Two of these hold the camera in a racing drone's nose, one on each side; one shape must do for both. That makes 6,000 a year.

Datum: the floor's top face, directly below the camera's pivot. The pivot is 12.5 mm up. The camera is 19 mm wide and has an M2 thread 4 mm deep in each side. The pilot eases two 6 mm screws, tilts the camera and tightens them, and it must stay put.

Floor and roof are 3 mm plates held 24 mm apart by posts. Each will have a slot for you, cut to suit your thickness: 7.2 mm long and centred 0.5 mm ahead in the floor, 4.7 mm long and centred 7.2 mm behind in the roof. Nothing may poke through either.

The lens reaches 15.4 mm ahead of the pivot at its worst tilt, and a flat wall must not touch it. Posts leave 4.2 mm beside the camera.

Friction has to hold the tilt, so the piece is a flat plate that lies against the camera's side and is squeezed by the M2 screw. It is routed from phenolic laminate, 2.5 mm thick. With a thin washer, a 6 mm screw then enters the camera by 3.2 mm of its 4 mm thread.

The shoulders are 24.1 mm apart against 24 mm posts, so the roof screws clamp the plate and it cannot rattle. Tabs 7 and 4.5 mm long fit the slots with 0.2 mm of play. They end 0.15 mm inside the outer faces. A 2 mm round relief at each end of a tab lets the shoulder seat.

The front edge runs out to a point level with the camera. After its 1.2 mm rounding it stands 15.9 mm ahead of the pivot, 0.5 mm past the lens. There is also a 3.2 mm hole low down behind the pivot.

CAD program (CadQuery, mm):

```python
"""Side plate, drawn flat: x runs back and y runs up from the floor's top face.

The origin is 75.5 mm behind the brief's datum, so the camera's pivot is at (-75.5, 12.5).
"""

import cadquery as cq

SIDE_T = 2.5
CORNER_R = 1.5
M2_CLEAR = 2.2
M3_CLEAR = 3.2
LONG_POST = 24
CAMERA_Y = -75.5
CAMERA_H = 12.5
SHOULDER = 0.05  # each shoulder stands this proud of the standoffs, so that the nose screws clamp the side plates
SIDE_LOW, SIDE_HIGH = -SHOULDER, LONG_POST + SHOULDER
SIDE_EDGE = [(-61.5, SIDE_LOW), (-61.5, SIDE_HIGH), (-80.5, SIDE_HIGH), (-92.5, 14.5, 1.2), (-87, 12), (-80, 9.5, 3), (-85.5, SIDE_LOW)]
TOP_TAB, BASE_TAB = (-68.3, 4.5), (-76, 7)  # middle, length
TAB_H = 2.8
RELIEF_D = 2


def rounded(corners, radius=CORNER_R):
    points = [corner[:2] for corner in corners]
    shape = cq.Sketch().polygon(points + points[:1])
    for x, y, *own in corners:
        corner = cq.selectors.NearestToPointSelector((x, y, 0))
        shape = shape.reset().vertices(corner).fillet(own[0] if own else radius)
    return shape.reset()


plate = cq.Workplane("XY").placeSketch(rounded(SIDE_EDGE)).extrude(SIDE_T)
for (y, length), level, out in ((TOP_TAB, SIDE_HIGH, 1), (BASE_TAB, SIDE_LOW, -1)):
    reliefs = (
        cq.Workplane("XY", origin=(y, level, 0))
        .pushPoints([(-(length + RELIEF_D) / 2, 0), ((length + RELIEF_D) / 2, 0)])
        .circle(RELIEF_D / 2)
        .extrude(SIDE_T)
    )
    tab = (
        cq.Workplane("XY", origin=(y, level + out * TAB_H / 2, 0))
        .rect(length, TAB_H)
        .extrude(SIDE_T)
        .edges("|Z and >Y" if out > 0 else "|Z and <Y")
        .fillet(0.5)
    )
    plate = plate.cut(reliefs).union(tab)  # lets the shoulder seat

holes = (
    cq.Workplane("XY")
    .moveTo(CAMERA_Y, CAMERA_H)
    .circle(M2_CLEAR / 2)
    .moveTo(-72, 4.5)
    .circle(M3_CLEAR / 2)
    .extrude(SIDE_T)
)

result = plate.cut(holes)
```
